This part encloses the front, right and rear of a tennis ball launcher; a separate cover closes the left. Datum: centre of its lower edge, x right seen from the front, y rearward, z up.
- Stands on a 270 x 340 base ledge and carries the hopper floor at z 360. Both plug in, 266 x 336.
- Their M4 screws: z 7 and 319 at x ±71, front and rear; on the right, y 85 at z 7, and y 0, ±103 at z 319. Mouldings vary in length.
- Cover: M4 at y -154 (z 30, 183) and 154 (z 118, 223).
- 68.6 mm balls start at (-36.5, -58, 133), 5 to 45° up, 14° each way.
- Rear panel: M4 at x 91, 120, z 117, 283; its works and leads fill x 79–119, z 128–272.
- Handle: M5 at x ±24, z 36, 303.
- 120 mm wheels: axle y 156, z 28, from x ±114 outward.
- Outdoors; 1,500 yearly.

Three walls with straight corners suit one blank of 1 mm DC01, laser-cut, bent and powder-coated white. At each end I turn in a return, 25 mm deep, which stiffens the open side and carries the cover's clinch nuts. No weld is needed.

The ball sets the outlet. At 45 degrees and full pan its centre crosses the front at z 248, and its top edge about 49 mm higher, near 298. The slot ends at 303. Sideways the ball reaches 63 mm from the slot's centre, and I give 70.5. That makes the slot 141 wide. It is 236 high, with R30 corners. Its lower edge, at z 67, is not set by the ball, which stays above 108.

The screw holes for base and hopper floor are level slots, 6.5 x 4.5, because the mouldings vary in length. The rear corners are cut out at R64.5 about the axle, 4.5 mm clear of the tyre, and from x ±112 outward, 2 mm clear of its inner face. The panel's opening is 44 x 148, just larger than its works. Panel and handle screw into clinch nuts, as 1 mm sheet is too thin to tap.

The model, in CadQuery:

```python
"""Shell. Here z = 0 is the ground, 32 below the brief's datum; x and y are the same."""

import cadquery as cq

WIDTH, DEPTH, HEIGHT = 270, 340, 360
SHELL_T, SHELL_BEND = 1, 3
SHELL_Z = 32
TOP_Z = SHELL_Z + HEIGHT
SLOT_W, SLOT_H, SLOT_R, SLOT_X, SLOT_Z = 141, 236, 30, -36.5, 217
UPPER_ROW_Z, LOWER_ROW_Z = TOP_Z - 41, SHELL_Z + 7
END_SCREW_X, SIDE_SCREW_PITCH, ARCH_SCREW_Y = 71, 103, 85
RETURN_Y = 145
SIDE_WALL_HOLES = [(-154, 62), (-154, 215), (154, 150), (154, 255)]
SHELL_SLOT_L = 6.5
CLEAR_M4 = 4.5
CLINCH_HOLE = {4: 5.4, 5: 6.4}
WHEEL_D = 120
AXLE_Y = 156
AXLE_Z = WHEEL_D / 2
ARCH_R, ARCH_X = 64.5, 112
ARCH_CORNER_R = 4  # in the rear wall
PANEL_X = 79
PANEL_Z = 232
PANEL_W = 50
PANEL_FLANGE_H = 144
PANEL_HOLES = [(PANEL_X + x, PANEL_Z + z) for x in (12, 41) for z in (-83, 83)]
BRACKET_HOLES = [(x, z) for x in (-24, 24) for z in (68, 335)]  # the lower pair keeps above the axle


def across(x):
    """The upright plane at x, with y and z as its own axes."""
    return cq.Workplane("YZ", origin=(x, 0, 0))


def arch_cut(x):
    return (
        across(x)
        .moveTo(AXLE_Y - ARCH_R, 0)
        .lineTo(DEPTH, 0)
        .lineTo(DEPTH, AXLE_Z + ARCH_R)
        .lineTo(AXLE_Y, AXLE_Z + ARCH_R)
        .tangentArcPoint((AXLE_Y - ARCH_R, AXLE_Z), relative=False)
        .close()
        .extrude(WIDTH / 2 - ARCH_X)
    )


def screw_slots():
    """Level slots under the screws' heads take up the mouldings' scatter in length."""
    ends = (
        cq.Workplane("XZ")
        .pushPoints([(x, z) for x in (-END_SCREW_X, END_SCREW_X) for z in (LOWER_ROW_Z, UPPER_ROW_Z)])
        .slot2D(SHELL_SLOT_L, CLEAR_M4)
        .extrude(DEPTH, both=True)
    )
    side = (
        across(WIDTH / 2)
        .pushPoints([(ARCH_SCREW_Y, LOWER_ROW_Z)] + [(y, UPPER_ROW_Z) for y in (-SIDE_SCREW_PITCH, 0, SIDE_SCREW_PITCH)])
        .slot2D(SHELL_SLOT_L, CLEAR_M4)
        .extrude(-SHELL_T)
    )
    return ends.union(side)


part = (
    cq.Workplane("XY", origin=(0, 0, SHELL_Z))
    .box(WIDTH, DEPTH, HEIGHT, centered=(True, True, False))
    .edges("|Z")
    .fillet(SHELL_BEND + SHELL_T)
    .faces("<Z or >Z")
    .shell(-SHELL_T)
)
part = part.cut(
    cq.Workplane("XY", origin=(-WIDTH / 2, 0, SHELL_Z)).rect(10, 2 * RETURN_Y).extrude(HEIGHT)
)
part = part.cut(
    cq.Workplane("XZ", origin=(0, -DEPTH / 2, 0))
    .center(SLOT_X, SLOT_Z)
    .rect(SLOT_W, SLOT_H)
    .extrude(-SHELL_T)
    .edges("|Y")
    .fillet(SLOT_R)
)

for x in (ARCH_X, -WIDTH / 2):
    part = part.cut(arch_cut(x))
part = part.edges(
    cq.selectors.BoxSelector(
        (-ARCH_X - 0.1, DEPTH / 2 - SHELL_T - 1, AXLE_Z + ARCH_R - 1),
        (ARCH_X + 0.1, DEPTH / 2 + 1, AXLE_Z + ARCH_R + 1),
    )
).fillet(ARCH_CORNER_R)

# rear wall
rear = cq.Workplane("XZ", origin=(0, DEPTH / 2, 0))
left, right, half = PANEL_X - 2, PANEL_X + PANEL_W - 8, PANEL_FLANGE_H / 2 + 2
part = part.cut(
    rear.center((left + right) / 2, PANEL_Z)
    .rect(right - left, 2 * half)
    .extrude(SHELL_T)
    .edges("|Y and <X")
    .fillet(2)
    .edges("|Y and >X")
    .fillet(10)
)
part = part.cut(rear.pushPoints(PANEL_HOLES).circle(CLINCH_HOLE[4] / 2).extrude(SHELL_T))
part = part.cut(rear.pushPoints(BRACKET_HOLES).circle(CLINCH_HOLE[5] / 2).extrude(SHELL_T))

# returns
part = part.cut(
    across(-WIDTH / 2).pushPoints(SIDE_WALL_HOLES).circle(CLINCH_HOLE[4] / 2).extrude(SHELL_T)
)

result = part.cut(screw_slots())
```
